Two of the four rotors on a 27 g indoor quadcopter turn clockwise seen from above, and this is their propeller, 60,000 a year. It pushes by thumb, with up to 20 N, on a plain 0.8 mm motor shaft that stands 4.5 mm above the motor's top face, where a 2.2 mm nose rises 0.5 mm. Around it is a duct with a 32.2 mm bore 1.3 mm below that face, flaring to 34.6 mm at 4.4 mm above; each rotor lifts 0.066 N in a hover at about 30,000 rpm and 0.55 mN m, and sees 1.0 mN m at 40,000 rpm.

I choose a 31 mm diameter, which stays 0.6 mm inside the duct's narrowest point on each side. PA6 is injection moulded in a straight pull. At 40,000 rpm an even blade would pull about 2.3 MPa at the hub, far below what PA6 holds.

Three blades twist from about 38 degrees near the hub to 18 at the tip, because the tip moves faster through the same downward air. Measured upright they thin from 0.9 to about 0.65 mm, which is only about 0.7 to 0.6 mm square to the blade, and each edge is a 0.55 mm upright land where the mould halves can meet.

The 6.6 mm hub is hollow with a 0.6 mm wall, round a 2 mm boss. Its outside narrows upward by 0.6 degrees, except under the blades, where the lower mould half forms it: over a height of up to 4.5 mm the same lean would catch by about 0.05 mm. So the wall under each blade widens upward by 0.6 degrees from the 6.6 mm foot, to about 0.7 mm thick, and the sides of this thicker wall lean by 3 degrees, so that the mould halves can shut on each other. Three flats in the bore, 0.74 mm across their inscribed circle, squeeze the shaft; peak torque asks for 1.0 / 0.4 = 2.5 N of friction. The shaft bottoms after 3.5 mm, which keeps the hub 0.5 mm above the motor's nose.

CAD program (build123d, mm):

```python
"""Propeller CW. z = 0 is the hub's underside, 1 mm above the motor's top face; PROP_Z and MOTOR_Z are the heights of these two in the craft."""

import math
from build123d import *

UP = (Align.CENTER, Align.CENTER, Align.MIN)
MOTOR_Z = 18
SHAFT_OUT = 4.5
PROP_Z, PROP_D, BLADES = 19, 31, 3
HUB_D, HUB_H, HUB_WALL = 6.6, 8.5, 0.6
BOSS_D, PROP_BORE, PROP_GRIP = 2, 0.9, 0.74  # three crush ribs in the bore grip the 0.8 shaft, which stops on its floor
BLADE_ROWS = [(2, 2.0, 4.7, -1.7, 1.3, 0.95), (5, 3.2, 5.0, -1.9, 1.0, 0.9), (7.5, 3.4, 4.6, -1.9, 0.95, 0.82), (11.5, 2.6, 3.3, -2.0, 1.15, 0.7), (15.8, 1.2, 2.45, -2.1, 1.4, 0.64)]
BLADE_EDGE, CAMBER = 0.55, 0.06
BLADE_FOOT = (2.35, 4.8, -1.9, 1.2)  # just past the blade's leading and trailing edge (y, z) at the hub's wall
SHUT_OFF = 3  # the least angle at which a mould's steel shuts on steel


def slope(degrees):
    return math.tan(math.radians(degrees))


def blade_section(row, hand):
    """A cambered section with a short upright land at each edge."""
    radius, front_y, front_z, back_y, back_z, thick = row
    crown = (front_z + back_z) / 2 + CAMBER * (front_y - back_y)
    with BuildSketch(Plane.YZ.offset(radius)) as section:
        with BuildLine():
            for side in (1, -1):
                edge = side * BLADE_EDGE / 2
                ThreePointArc((hand * front_y, front_z + edge), (hand * (front_y + back_y) / 2, crown + side * thick / 2), (hand * back_y, back_z + edge))
            for y, z in ((front_y, front_z), (back_y, back_z)):
                Line((hand * y, z - BLADE_EDGE / 2), (hand * y, z + BLADE_EDGE / 2))
        make_face()
    return section.sketch


def dome(radius, height, foot=0.0):
    """A drafted round body with a half-ball top."""
    with BuildPart() as body:
        with BuildSketch(Plane.XZ):
            with BuildLine():
                top = radius - (height - radius) * slope(0.6)
                Polyline((0, height), (0, foot), (radius, foot), (top, height - top))
                RadiusArc((top, height - top), (0, height), -top)
            make_face()
        revolve(axis=Axis.Z)
    return body.part


def blade_foot(hand):
    """The hub's wall under a blade widens upward, as the lower mould half forms it. Its top lies inside the blade, but for a sliver past each edge."""
    front_y, front_z, back_y, back_z = BLADE_FOOT
    with BuildPart() as foot:
        with BuildSketch(Plane.YZ.offset(HUB_D / 3)):
            Polygon((hand * (front_y + front_z * slope(SHUT_OFF)), 0), (hand * (back_y - back_z * slope(SHUT_OFF)), 0), (hand * back_y, back_z), (hand * front_y, front_z), align=None)
        extrude(amount=HUB_D / 4, both=True)
        Cone(HUB_D / 2, HUB_D / 2 + HUB_H * slope(0.6), HUB_H, align=UP, mode=Mode.INTERSECT)
    return foot.part


hand = -1

with BuildPart() as prop:
    blade = loft([blade_section(row, hand) for row in BLADE_ROWS], mode=Mode.PRIVATE)
    with PolarLocations(0, BLADES):
        add(blade)
    Cylinder(PROP_D / 2, HUB_H, align=UP, mode=Mode.INTERSECT)
    add(dome(HUB_D / 2, HUB_H))
    foot = blade_foot(hand)
    with PolarLocations(0, BLADES):
        add(foot)
    add(dome(HUB_D / 2 - HUB_WALL, HUB_H - HUB_WALL), mode=Mode.SUBTRACT)
    Cone(BOSS_D / 2 - 0.08, BOSS_D / 2, HUB_H - HUB_WALL / 2 - 0.1, align=UP)
    with BuildSketch():
        Circle(PROP_BORE / 2)
        RegularPolygon(PROP_GRIP / 2, 3, major_radius=False, mode=Mode.INTERSECT)
    extrude(amount=MOTOR_Z + SHAFT_OUT - PROP_Z, mode=Mode.SUBTRACT)
    Cone(PROP_BORE / 2 + 0.15, PROP_GRIP / 2 - 0.02, 0.35, align=UP, mode=Mode.SUBTRACT)

result = prop.part
```
